In a robot's hand, two flat plates face each other and both have screw heads on their inner sides. Design the spacer that keeps them apart and passes the clamping force between them.

All positions are from the roll axis, x across, y up. The rear plate has four M2 cap heads on an 8 mm radius. The front plate has heads at (±13.5, 6.5), and a further pair at (±13.5, 14.5) that also points inward. Every head is 3.8 mm across and 2 mm high. Four M2 clamp screws pass through at (±17.5, −1) and (±10, −15.5). The rear plate is 42 mm wide and ends at y = −19.5 and 12.

The joint transmits 1.5 N m at stall. Any added length costs payload. Yearly need: 500, for indoor use.

The heads are 2 mm high, so 3 mm sheet clears them by 1 mm and adds little length. It is black ABS, laser-cut; the part is squeezed, and the 1.5 N m crosses it by friction. With the clamp screws some 18 mm from the axis, that is 1500 / (4 × 18) = 21 N at each, which at a friction of 0.2 takes about 105 N of clamping per screw. An M2 screw gives this at 0.05 N m, and ABS bears it easily. But ABS creeps, so the clamping falls with time, and the plates may then slip at stall. They turn by at most 0.4 mm at the screws, about 1.3°, before the screws bear on their holes; there 21 N on 2 × 3 mm is 3.5 MPa, which ABS bears too.

One 21 mm bore takes all four heads on the rear plate. They reach out to 9.9 mm, so 0.6 mm remains. The heads at (±13.5, 6.5) get 4.4 mm holes of their own, and 2.3 mm of wall stays between these and the bore. Opening the bore far enough to take them too would cut into the clamp screws' support.

The outline matches the rear plate, 42 mm wide and tapering to 27 mm at the bottom, so the clamp screws press on full material. It stops at y = 12, which leaves the upper pair of heads free by 0.6 mm without more holes. The clamp screws have 2.4 mm holes.

The model, in OpenSCAD:

```openscad
// Roll spacer.

$fn = 96;

THIN_PLATE = 3;
CLEAR_2 = 2.4;  // clearance hole, ISO 273 medium
SMALL_SIDE = 13.5;  // Dynamixel AX-12A
SMALL_SIDE_HOLE = 6.5;
ROLL_HALF = 21;
ROLL_FOOT = 13.5;
ROLL_LOW = -19.5;
ROLL_WAIST = -4;
ROLL_SHOULDER = 8.5;
ROLL_TOP = 12;
ROLL_SCREWS = [[-17.5, -1], [17.5, -1], [-10, -15.5], [10, -15.5]];
ROLL_SPACER_BORE = 21;
HEAD_POCKET = 4.4;

// A closed outline from its right half, listed from the bottom up.
function both_sides(half) =
    concat(half, [for (i = [len(half) - 1 : -1 : 0]) [-half[i][0], half[i][1]]]);

// The outline that the spacer shares with the rear plate; its upper flanks slope in at 45 degrees, up to `top`.
function roll_outline(top) = [
    [ROLL_FOOT, ROLL_LOW],
    [ROLL_HALF, ROLL_WAIST],
    [ROLL_HALF, ROLL_SHOULDER],
    [ROLL_HALF - (top - ROLL_SHOULDER), top]
];

linear_extrude(THIN_PLATE)
    difference() {
        polygon(both_sides(roll_outline(ROLL_TOP)));
        circle(d = ROLL_SPACER_BORE);  // room for the four heads on the rear plate
        for (x = [-1, 1])
            translate([x * SMALL_SIDE, SMALL_SIDE_HOLE])
                circle(d = HEAD_POCKET);
        for (p = ROLL_SCREWS)
            translate(p)
                circle(d = CLEAR_2);
    }
```
